Each side of an oven's heated chamber needs insulation that keeps the loss through that side below 80 W with 260 °C on its inner face and 40 °C on its outer; 800 pieces a year, from a shop that has no glass wool. From the cabinet's centre line, front face and floor, the heater fittings reach out to 169 mm and the insulation above and below the chamber ends at 171 mm, the cabinet wall begins at 227.6 mm, front insulation ends at 26.2 mm depth and a rear bracket, 40 mm high, begins at 498.8 mm, with the rear insulation behind it at 500 mm. It stands on supports 12 mm above the floor, comes in from behind, before the chamber, over a lip 18.8 mm high and between two flanges whose edges stand 210 mm from the centre line, and has a ledge above it at 513 mm.

From the 171 mm line, which clears the heater fittings, to the wall there is 56.6 mm. I use 56 mm, nearly all of it. Ceramic fibre board stands 260 °C easily and keeps its shape on edge without a frame. With a conductivity of about 0.07 W/mK, the loss is 0.07 × 0.231 m² × 220 K / 0.056 m = 64 W.

The slab is 472.6 mm long, so it butts on the front insulation and the rear bracket. The only channel left for hot air is a 1.2 mm slit above and below the bracket, between the slab and the rear insulation. Its height is 488 mm, which puts the top edge 500 mm above the floor. That leaves 13 mm below the ledge: the slab has to rise at least 7 mm to pass over the rear lip, then drops onto its supports. The rear flange stands 17 mm across the slab's place, so the slab comes in at least that much nearer the centre line and slides out to the wall once it is down, while the chamber is still out.

It is a plain block without holes or steps, cut from slab with a band knife, and the same piece serves both sides. Dust from refractory ceramic fibre can cause cancer, so I choose board of alkaline earth silicate fibre, which also stands 260 °C and insulates about as well. Its dust still irritates, so the board is cut under extraction with a dust mask on.

CAD program (CadQuery, mm):

```python
"""Side batt, drawn lying on its inner face, with the origin at the middle of that face.

x runs along the cabinet's depth, y up its height and z out toward the wall.
Alkaline earth silicate fibre board, cut under extraction with a dust mask on.
"""

import cadquery as cq

SHEET = 1.2
PILLAR_L = 25
COLLAR_Y = SHEET + PILLAR_L
BATT = 56
BATT_TO = 500
SIDE_BATT_H = 488

w = BATT_TO - SHEET - COLLAR_Y
h = SIDE_BATT_H
t = BATT

result = cq.Workplane("XY").box(w, h, t, centered=(True, True, False))
```
